This lever turns on a robot's shoulder axis and drives the forearm through a link. Datum: shoulder axis and mid-plane; x to the left, y along the lever to the back, z up, in mm.

- Reducer output: face at x = 85, 245 across, fifteen M16 on 156; 11 kN m peak. Its grease must stay in and be drainable. Its case, 284 across from x = 92, stands still inside the hub.
- Steady bearing: bore 200, x = 18 to 42.
- Turret cheek: at x = 135.
- Lower arm: its neck, 316 across, ends at x = 58; a V-ring on a 300 seat on the hub closes the gap. A lip of the arm, 332 across inside, stands round part of the hub.
- Link: 52 wide, centred on x = 85, on a 40 mm pin at y = 650; up to 49 kN, if the whole 11 kN m reaches it at 20°; swings from 20° to 155° to the lever.
- Counterweight: 160 kg, bolted on behind the link with four M16.
- Crash buffer: its top lies at x = 85, 235 behind and 314 below the axis. It must be met with the lever 31.5° below level; 42 kN.
- 1,500 a year.

Hub, fork and stop in one piece, with a crash load, point to a casting that can take a blow: ductile iron, sand-cast, then milled at hub, pin and rear seat.

The link has to fold down into the lever, so the beam is a channel. It is 90 wide and 184 high, with 16 mm cheeks 58 apart over a 46 mm floor. The whole 11 kN m would give 11,000,000 / 227,000 = 48 MPa at the cheeks' edges. The cheeks leave 3 mm on each side of the link and carry the pin at both ends. At 49 kN their bores bear 49,000 / (2 × 14 × 40) = 44 MPa, which ductile iron takes easily.

The hub has a 245 register for the reducer and a 199.96 spigot for the bearing. A seat takes the cap that closes the grease room, and a drilled way drains it. At y = 760 a milled seat takes the counterweight's four screws and two locating pins. A 60 mm wide heel under the beam meets the buffer at the set angle.

The model, in CadQuery:

```python
"""Crank."""

import math
import cadquery as cq

SHOULDER_Z = 1050  # floor to J2
SHOULDER_Y = -200  # J1 to J2
CRANK_LENGTH = 650  # crank and elbow tail
STOCK = 3  # machining allowance on castings
LEAD_IN = 1  # chamfer of seats and spigots
PLAY = 0.04  # comes off a shaft that slips into its seat
END_FLOAT = 0.5
DRILL_POINT = 140
PITCH = {4: 0.7, 5: 0.8, 6: 1, 8: 1.25, 10: 1.5, 12: 1.75, 16: 2, 20: 2.5}
HUB_PLUG = (12, 1.5)  # diameter, pitch; DIN 906: the taper tightens and seals in the parallel thread
O_RINGS = {"Hub": 215}  # bores
GROOVE_WIDTH = 4.4
GROOVE_DEPTH = 2.3
SHOULDER_REDUCER = {"seat": 75, "carrier": 245, "out_circle": 156, "out_bolt": 16, "out_count": 15}
HUB_BEARING_BORE, HUB_BEARING_WIDTH = 200, 24
RETAINER_WIDTH = 16  # clamps a hub bearing's outer ring
BORE_CAP = (100, 10)  # shuts the inner side of the J2, J3 and elbow grease rooms
JOINT_DOWEL = (12, 30)
JOINT_DIAMOND_SUNK = 16
CRASH_BUFFER = (50, 80, 12)  # diameter, length, stud; it crushes 60 at 42 kN, 2.5 kJ, and is renewed after a crash
SPOT_FACE = 2
TURRET_BACK = 10
CHEEK_SEAT = 160
STOP_BAR, STOP_BAR_Z, J3_STOP_DIP = (500, 50), 631, -31.5  # length, side; its buffer meets the crank's heel at this angle to level, minus being below
OUTPUT_X = CHEEK_SEAT - SHOULDER_REDUCER["seat"]
HUB_X = 130
HUB_BORE = 296
NECK_X = 58
HUB_BEARING_X = NECK_X - RETAINER_WIDTH - HUB_BEARING_WIDTH
HUB_CAP_X, HUB_OUTLET_X = 56, 75.5  # grease passes right through each shoulder reducer
HUB_OUTLET = cq.Vector(0, math.cos(math.radians(60)), -math.sin(math.radians(60)))
CRANK_HUB_RADIUS, CRANK_HUB_X, V_RING = 160, 66, (300, 313)
LINK_X = 85
FORK_GAP = 58
FORK_WIDTH = 90
LINK_PIN_SEAT = 40
LINK_PIN_HEAD = 52
CRANK_END, WEIGHT_SEAT_Z = 760, -80

SHOULDER = cq.Vector(0, SHOULDER_Y, SHOULDER_Z)
J3_BUFFER_AT = cq.Vector(LINK_X, TURRET_BACK + STOP_BAR[1] / 2, STOP_BAR_Z + STOP_BAR[1] / 2)
CAP_CORE = BORE_CAP[0] / 2 - STOCK
LINK_OUT, LINK_IN = LINK_X + FORK_WIDTH / 2, LINK_X - FORK_WIDTH / 2
CRANK_TOOLING = [(y, -100) for y in (260, 690)]


def along_x(x, y=0):
    """The place of a tool whose axis runs along +x."""
    return cq.Plane.named("YZ", origin=(x, y, 0)).location


def turned(profile):
    """An outline in (radius, length) revolved about z."""
    return cq.Workplane("XZ").polyline(profile).close().revolve(360, (0, 0, 0), (0, 1, 0)).val()


def point(radius):
    return radius / math.tan(math.radians(DRILL_POINT / 2))


def drill(d, depth):
    r = d / 2
    return turned([(0, 0), (r, 0), (r, -depth), (0, -depth - point(r))])


def tap(d, depth, pitch):
    r = d / 2
    core, deep = r - pitch / 2, depth + 2 * pitch
    return turned([(0, 0), (r, 0), (r, -depth), (core, -depth), (core, -deep), (0, -deep - point(core))])


def seat(d, height):
    """A bore with a lead-in, from its floor up."""
    r = d / 2
    return turned([(0, 0), (r, 0), (r, height - LEAD_IN), (r + LEAD_IN, height), (0, height)])


def crank_casting():
    tilt = cq.Location((0, 0, 0), (1, 0, 0), -J3_STOP_DIP)
    heel = [(tilt * cq.Location(J3_BUFFER_AT + cq.Vector(0, y, CRASH_BUFFER[1]) - SHOULDER)).toTuple()[0][1:] for y in (-34, 50)]
    tip = CRANK_LENGTH + 54

    crank = (
        cq.Workplane("YZ", origin=(LINK_IN, 0, 0))
        .polyline([(100, 54), (tip, 54), (tip, -30), (CRANK_END + STOCK, -30), (CRANK_END + STOCK, -130), (100, -130)])
        .close()
        .extrude(FORK_WIDTH)
        .edges(cq.selectors.NearestToPointSelector((LINK_X, tip, 54))).fillet(53)
        .edges(cq.selectors.NearestToPointSelector((LINK_X, tip, -30))).fillet(10)
        .edges("|X and >Y").fillet(8)
        .faces("<X or >X").edges().fillet(5)
    )

    # meets the J3 buffer
    buffer_heel = (
        cq.Workplane("YZ", origin=(LINK_X - 30, 0, 0))
        .polyline([(270, -120), *heel])
        .close()
        .extrude(60)
        .edges("<Z").fillet(8)
    )
    crank = (
        crank.union(buffer_heel)
        .edges(cq.selectors.BoxSelector((LINK_X - 31, 260, -131), (LINK_X + 31, 420, -129), boundingbox=True))
        .fillet(6)
    )

    crank = crank.cut(cq.Workplane("YZ").circle(186).extrude(CRANK_HUB_X + 2))
    hub = (
        cq.Workplane("XY")
        .polyline([
            (HUB_BEARING_X + 1, 0), (HUB_BEARING_X + 1, 103), (HUB_BEARING_X + 21, 103), (HUB_BEARING_X + 21, 108),
            (60, 108), (60, V_RING[0] / 2 + STOCK), (CRANK_HUB_X - STOCK, V_RING[0] / 2 + STOCK),
            (CRANK_HUB_X - STOCK, CRANK_HUB_RADIUS), (HUB_X + 1, CRANK_HUB_RADIUS), (HUB_X + 1, 0),
        ])
        .close()
        .revolve(360, (0, 0, 0), (1, 0, 0))
        .edges(">X").fillet(4)
    )
    crank = crank.union(hub)

    reducer_room = (
        cq.Workplane("YZ", origin=(OUTPUT_X + 5, 0, 0))
        .circle(HUB_BORE / 2 - 2)
        .extrude(140 - OUTPUT_X - 5)
        .faces("<X").edges().fillet(3)
    )
    crank = crank.cut(reducer_room).cut(cq.Workplane("YZ").circle(CAP_CORE).extrude(140))

    # the link swings in here
    fork = (
        cq.Workplane("XY")
        .box(FORK_GAP, CRANK_END - 40 - 200, 60 + 84, centered=(True, False, False))
        .edges("|X and <Z").fillet(20)
        .translate((LINK_X, 200, -84))
    )
    return crank.cut(fork)


crank = crank_casting()

# reducer register, screws and O-ring groove
groove_bore = O_RINGS["Hub"] - 1
out_bolt = SHOULDER_REDUCER["out_bolt"]
reducer_screw = tap(out_bolt, 36, PITCH[out_bolt])
crank = (
    crank.cut(seat(SHOULDER_REDUCER["carrier"], 5).moved(along_x(OUTPUT_X)))
    .cut(
        cq.Workplane("YZ", origin=(OUTPUT_X - GROOVE_DEPTH, 0, 0))
        .circle(groove_bore / 2 + GROOVE_WIDTH)
        .circle(groove_bore / 2)
        .extrude(GROOVE_DEPTH)
    )
    .cut(
        cq.Workplane("YZ", origin=(OUTPUT_X, 0, 0))
        .polarArray(SHOULDER_REDUCER["out_circle"] / 2, 0, 360, SHOULDER_REDUCER["out_count"])
        .eachpoint(lambda loc: reducer_screw.moved(loc), True)
    )
)

# the seat of the cap that shuts the reducer's grease room, and the outlet in front of it
mouth = cq.Plane(
    origin=cq.Vector(HUB_OUTLET_X, 0, 0) + HUB_OUTLET * CRANK_HUB_RADIUS, xDir=(1, 0, 0), normal=HUB_OUTLET
).location
crank = (
    crank.cut(seat(BORE_CAP[0], OUTPUT_X - HUB_CAP_X).moved(along_x(HUB_CAP_X)))
    .cut(drill(9.5, CRANK_HUB_RADIUS - BORE_CAP[0] / 2 + 1).moved(mouth))
    .cut(tap(HUB_PLUG[0], 15, HUB_PLUG[1]).moved(mouth))
)

# link pin face and bore
crank = crank.cut(
    cq.Workplane("YZ", origin=(LINK_OUT - SPOT_FACE, CRANK_LENGTH, 0)).circle(LINK_PIN_HEAD / 2 + 2).extrude(SPOT_FACE)
).cut(seat(LINK_PIN_SEAT, FORK_WIDTH + 1 - SPOT_FACE).moved(along_x(LINK_IN - 1, CRANK_LENGTH)))

# bearing seat
r, h = (HUB_BEARING_BORE - PLAY) / 2, HUB_BEARING_WIDTH + END_FLOAT - 1
bearing_seat = turned([(r, 0), (123, 0), (123, -h), (r - LEAD_IN, -h), (r, LEAD_IN - h)])
crank = crank.cut(bearing_seat.moved(along_x(HUB_BEARING_X + HUB_BEARING_WIDTH + END_FLOAT)))

# V-ring seat
crank = crank.cut(
    cq.Workplane("YZ", origin=(CRANK_HUB_X - 6, 0, 0)).circle(V_RING[0] / 2 + 22).circle(V_RING[0] / 2).extrude(6)
)

# clamping holes
crank = crank.cut(
    cq.Workplane("YZ", origin=(LINK_IN - 1, 0, 0)).pushPoints(CRANK_TOOLING).circle(4).extrude(FORK_WIDTH + 1)
)

# counterweight seat, dowels and screws
weight_seat = cq.Workplane("ZX", origin=(LINK_X, CRANK_END, WEIGHT_SEAT_Z))
weight_dowel = drill(JOINT_DOWEL[0], JOINT_DIAMOND_SUNK)
weight_screw = tap(16, 37, PITCH[16])
crank = (
    crank.cut(weight_seat.rect(110, FORK_WIDTH + 10).extrude(STOCK))
    .cut(weight_seat.pushPoints([(0, -26), (0, 26)]).eachpoint(lambda loc: weight_dowel.moved(loc), True))
    .cut(weight_seat.rarray(56, 52, 2, 2).eachpoint(lambda loc: weight_screw.moved(loc), True))
)

result = crank
```
